A measuring eyepiece has a flat box, 67 x 43 mm, whose back needs closing; 400 a year. From the optical axis, the box offers M2.5 threads at (±29.5, ±17.5), and its room spans −26 to 28 mm by 32 mm. A brass slide runs in that room with 0.02 mm of play on each side and uses this part as one of its ways. On the other side a spigot with an M20 x 0.75 thread screws in on the axis, carries the whole eyepiece in its tube, and passes on up to 0.5 N m when the eyepiece is clamped; it must not reach the slide.

One face guides a slide and the other carries the eyepiece, so this is a flat plate, milled from 6061-T6, tumbled and anodised black. It has the box's outline of 67 x 43 mm.

Its thickness is 4 mm. That holds about three turns of the spigot's thread, besides the relief at its shoulder, and still lets the spigot end short of the slide. It is also enough for the screws: their countersinks run 1.35 mm deep into the 2.9 mm holes and leave 2.65 mm below.

The M20 hole goes right through, so the light passes without a further opening. The inner face has no step or pocket, as the slide runs across it.

The part in OpenSCAD (millimetres):

```openscad
// Eyepiece cover.

$fn = 96;

SIDES = [-1, 1];
BOX_W = 67;
BOX_H = 43;
BOX_BACK = 4;
BOX_SCREWS = [for (s = SIDES, t = SIDES) [s * 29.5, t * 17.5]];
BOX_THREAD = 20;
SCREW = 2.5;
SCREW_CLEAR = 2.9;
eps = 0.01;

module drill(d, depth) {
    translate([0, 0, -eps])
        cylinder(d = d, h = depth + 2 * eps);
}

// Clearance hole for a screw, countersunk from z = 0.
module countersink(d, clear, depth) {
    drill(clear, depth);
    translate([0, 0, -eps])
        cylinder(r1 = 1.12 * d + eps, r2 = 0, h = 1.12 * d + eps);
}

difference() {
    translate([-BOX_W / 2, -BOX_H / 2, 0])
        cube([BOX_W, BOX_H, BOX_BACK]);
    drill(BOX_THREAD, BOX_BACK);
    for (p = BOX_SCREWS)
        translate(p)
            countersink(SCREW, SCREW_CLEAR, BOX_BACK);
}
```
